- Closes one end of a slatted wooden balcony table top and holds the batten that runs under its slats.
- Measure lengths from the middle, widths inwards from the end of the top, and depths from the table's face.
- Two long rails, 18 wide and 30 mm deep, have their inner sides 187 mm either way from the middle. They run out to the end of the top.
- The nearest slat starts 23.8 mm in. A gap of 2 to 5 mm must stay open beside it for rain.
- The batten arrives at the middle, from inside. Its tenon is 61.8 x 13.8 mm and 14 mm long, with its centre 18 mm deep.
- A load of 150 N on a free corner may hang on this piece alone, with the batten as its support.
- Used outdoors.
- 20,000 a year, two to a table.

A corner load bends the stile over the batten, just where it is mortised. I make it 20 mm wide and 30 mm deep, in oiled acacia. The width leaves a 3.8 mm gap to the slat and 5 mm of wood behind the 15 mm mortise. The depth matches the rails.

At the mortise about 2,300 mm³ remains. The full load gives 150 x 205 = 31 Nm, or 13 MPa, even if the batten's tenon fills nothing.

The stile is 374 mm long between shoulders, with a tenon 13 mm long at each end, 14.8 x 21.8 mm. That is as long as an 18 mm rail takes with a sound wall behind it. The tenons are set 1.5 mm inwards, so that about 4 mm of rail stays beyond them at the corner. They are routed with 2.5 mm rounded edges to fill a routed mortise, and are 0.2 mm under size for glue.

CAD program (OpenSCAD, mm):

```openscad
// Stile, face down. The origin is the middle of the strip: the table's face is at Z = -15, the end of the top at Y = -10.

$fn = 96;

STOCK = 18; // thickness of most strips
EDGE_R = 2;
STILE_TENON = [13, 15, 22]; // length, width, thickness
BATTEN_TENON = [14, 62, 14];
GLUE_GAP = 0.2; // taken off a tenon's width and thickness
GLUE_ROOM = 1; // left under a tenon's tip
TENON_R = 2.5; // corners of tenon and mortise
HAUNCH = 1.5; // a corner tenon stands back from the end of its rail
TOP_W = 410;
TOP_T = 30;
STILE_W = 20;
SLAT_L = TOP_W - 2 * STOCK;
BATTEN_TENON_Y = 18;
eps = 0.01;

module rounded_rect(size, r) {
    offset(r) offset(delta = -r) square(size, center = true);
}

// Bar along X, centred, with its long edges rounded
module bar(length, width, thickness, r) {
    rotate([90, 0, 90])
        linear_extrude(height = length, center = true)
            rounded_rect([width, thickness], r);
}

module strip() {
    bar(SLAT_L, STILE_W, TOP_T, EDGE_R);
}

// One bar through the strip forms the tenons at both ends
module tenons() {
    translate([0, HAUNCH, 0])
        bar(SLAT_L + 2 * STILE_TENON[0], STILE_TENON[1] - GLUE_GAP, STILE_TENON[2] - GLUE_GAP, TENON_R);
}

// The routed pocket for the batten, in the inner side (+Y)
module mortise() {
    translate([0, STILE_W / 2 + eps, BATTEN_TENON_Y - TOP_T / 2])
        rotate([90, 0, 0])
            linear_extrude(height = BATTEN_TENON[0] + GLUE_ROOM + eps)
                rounded_rect([BATTEN_TENON[1], BATTEN_TENON[2]], TENON_R);
}

difference() {
    union() {
        strip();
        tenons();
    }
    mortise();
}
```
